A ratchet pawl, 5 mm thick with a 7 mm bore, needs a pivot that can be shifted by at least 0.8 mm to make up for wear. The pivot sits between two 3 mm plates, 5.3 mm apart, with an 8 mm hole in the back plate and a 6 mm hole in the front one on the same axis. It must go in from behind once the plates and the pawl are in place. In front it carries a 1.5 mm thick setting wheel, which has a 6 mm bore with a flat 2.46 mm from its centre and has to turn with it. The pawl loads it with up to 1.4 kN. One is needed per tool, 50,000 a year.

Turning an offset journal shifts the pawl by twice its throw, so a throw of 0.45 mm gives 0.9 mm.

The shaft must slide in from one side, so no step may stand out beyond the one behind it. The back journal is 7.88 mm, the cam 6.88 mm and the front journal 5.88 mm. At its high side the cam reaches 3.89 mm from the axis, just inside the back journal's 3.94 mm. At its low side it is at 2.99 mm, just outside the front journal's 2.94 mm. A throw above 0.5 mm would break that order.

Behind is a head 10 mm across. In front, a flat 2.4 mm from the axis drives the wheel, and a 4 mm groove takes an E-clip with 0.2 mm of end play.

I turn it from C45 bar, mill the eccentric and the flat, harden it and blacken it. Each journal has 0.12 mm of play, so it needs no grinding.

CAD program (CadQuery, mm):

```python
"""Eccentric shaft. The cam stands out toward +x."""

import cadquery as cq

PLATE, GAP = 3, 5.3  # the outer plates and the room between them
FACE = GAP / 2 + PLATE
MAIN_D = 8
PIN_D = 6
SHAFT_PLAY, END_PLAY = 0.12, 0.2  # in reamed holes; the adjuster is not ground
CHAMFER, PIN_TIP = 0.3, 1.6  # the tip beyond a groove
RINGS = {MAIN_D: (6, 12), PIN_D: (4, 9)}
GROOVE_W = 0.8
WHEEL_T = 1.5
CAM_D = 7
THROW = 0.45
SHAFT_HEAD_D, SHAFT_HEAD_H, SHAFT_FLAT = 10, 3, 2.4
CAM_FOOT, CAM_TOP, FLAT_FOOT = -GAP / 2 - END_PLAY, GAP / 2 - END_PLAY, FACE - END_PLAY
WHEEL_SEAT = FACE + WHEEL_T + END_PLAY


def shank(d):
    """The radius of a pin that runs in a hole of d."""
    return (d - SHAFT_PLAY) / 2


def head_end(r, head_d, head_h):
    """A pin's profile from the middle of its head, behind the back plate, to its shank."""
    return [(0, -FACE - head_h), (head_d / 2 - CHAMFER, -FACE - head_h), (head_d / 2, CHAMFER - FACE - head_h), (head_d / 2, -FACE), (r, -FACE)]


def ring_end(r, groove, seat):
    """A pin's profile from the ring's groove, which starts at seat, to its tip."""
    top = seat + GROOVE_W
    return [(r, seat), (groove / 2, seat), (groove / 2, top), (r, top), (r, top + PIN_TIP - CHAMFER), (r - CHAMFER, top + PIN_TIP), (0, top + PIN_TIP)]


back, cam, front = (shank(d) for d in (MAIN_D, CAM_D, PIN_D))
profile = [*head_end(back, SHAFT_HEAD_D, SHAFT_HEAD_H), (back, CAM_FOOT), (front, CAM_FOOT), *ring_end(front, RINGS[PIN_D][0], WHEEL_SEAT)]
shaft = cq.Workplane("XZ").polyline(profile).close().revolve(360, (0, 0, 0), (0, 1, 0))
shaft = shaft.union(
    cq.Workplane("XY", origin=(THROW, 0, CAM_FOOT)).circle(cam).extrude(CAM_TOP - CAM_FOOT)
)
shaft = shaft.cut(
    cq.Workplane("XY", origin=(-SHAFT_FLAT - PIN_D, 0, FLAT_FOOT))
    .box(PIN_D, PIN_D, PIN_D, centered=(False, True, False))
)

result = shaft
```
